Inside a grinding handpiece turns a spindle at 4,800 rpm with 0.18 N m. Measure from the handpiece's front face, backwards. Two 6000 bearings (10 × 26 × 8 mm) sit at 3.5 to 11.5 mm and at 18 to 26 mm; the front one must be stopped from sliding forwards on the spindle. In front, a bought collet for 3.2 mm bits has a 60° cone 7 mm across and, behind it, a 4.4 mm tail that ends 11 mm from the cone's wide end. Its nut has an M10 × 1 thread. From behind comes the drive core, a 3.3 mm steel rod whose end lies at 22 mm. The housing has 3.5 mm holes at 15 mm, for a 3 mm bar that holds the spindle while the nut is turned, and at 31 mm, for a key to fasten the core. The user presses sideways with up to 20 N, 45 mm ahead of the face. 20,000 a year.

The spindle is turned from free-cutting steel, since the stresses are low. The weakest section is the thread relief, 8.4 mm across round a 4.5 mm bore. There, 20 N × 42 mm gives about 16 MPa.

The nose reaches 14 mm ahead of the face, with 10 mm of M10 × 1 thread. Its bore is 4.5 mm for the collet's tail and opens in a 60° cone, so tightening the nut closes the collet and centres the bit. A 13 mm collar behind the thread stops the front bearing. From there to the end the shank is ground to 10.01 mm, a light press for both bearings.

The core enters a 3.4 mm bore, 14 mm deep, and an M3 set screw at 31 mm holds it. The wall there is 3.3 mm, so a 3 mm long screw stays below the surface. The metal between the two bores is left solid, and a 3.2 mm cross hole at 15 mm, between the bearings, takes the locking bar.

CAD program (OpenSCAD, mm):

```openscad
// Spindle.

$fn = 96;

LOCK_AT = 15;        // rod that locks the spindle
CORE_SCREW_AT = 31;  // screw on the core
SPINDLE_BEARINGS = [3.5, 18];
SPINDLE_D = 10;
SPINDLE_SEAT = 10.01;
SPINDLE_COLLAR = 6.5;
SPINDLE_NOSE = -14;
SPINDLE_END = 35;
COLLET_BORE = 4.5;
CORE_BORE = 3.4;
CORE_SEAT = 21;
CONE_D = 7;   // the cone that closes the collet
CONE_A = 60;

r = SPINDLE_D / 2;
shoulder = SPINDLE_BEARINGS[0];

module spindle() {
    rotate_extrude()
        polygon([
            [COLLET_BORE / 2, SPINDLE_NOSE + (CONE_D - COLLET_BORE) / 2 / tan(CONE_A / 2)],
            [CONE_D / 2, SPINDLE_NOSE],
            [r - 0.7, SPINDLE_NOSE],
            [r, SPINDLE_NOSE + 0.7],
            [r, -4],
            [r - 0.8, -4],
            [r - 0.8, -2],
            [SPINDLE_COLLAR, -2],
            [SPINDLE_COLLAR, shoulder],
            [SPINDLE_SEAT / 2, shoulder],
            [SPINDLE_SEAT / 2, SPINDLE_END - 0.5],
            [r - 0.5, SPINDLE_END],
            [CORE_BORE / 2, SPINDLE_END],
            [CORE_BORE / 2, CORE_SEAT],
            [0, CORE_SEAT - 0.3 * CORE_BORE],
            [0, 0],
            [COLLET_BORE / 2, -0.3 * COLLET_BORE],
        ]);
}

// Cross hole for the locking rod, right through
module lock_hole() {
    translate([0, 0, LOCK_AT])
        rotate([90, 0, 0])
            cylinder(h = 2 * SPINDLE_D, d = 3.2, center = true);
}

// M3 screw hole, from the +Y side into the core bore
module screw_hole() {
    translate([0, 0, CORE_SCREW_AT])
        rotate([-90, 0, 0])
            cylinder(h = SPINDLE_D, d = 3);
}

difference() {
    spindle();
    lock_hole();
    screw_hole();
}
```
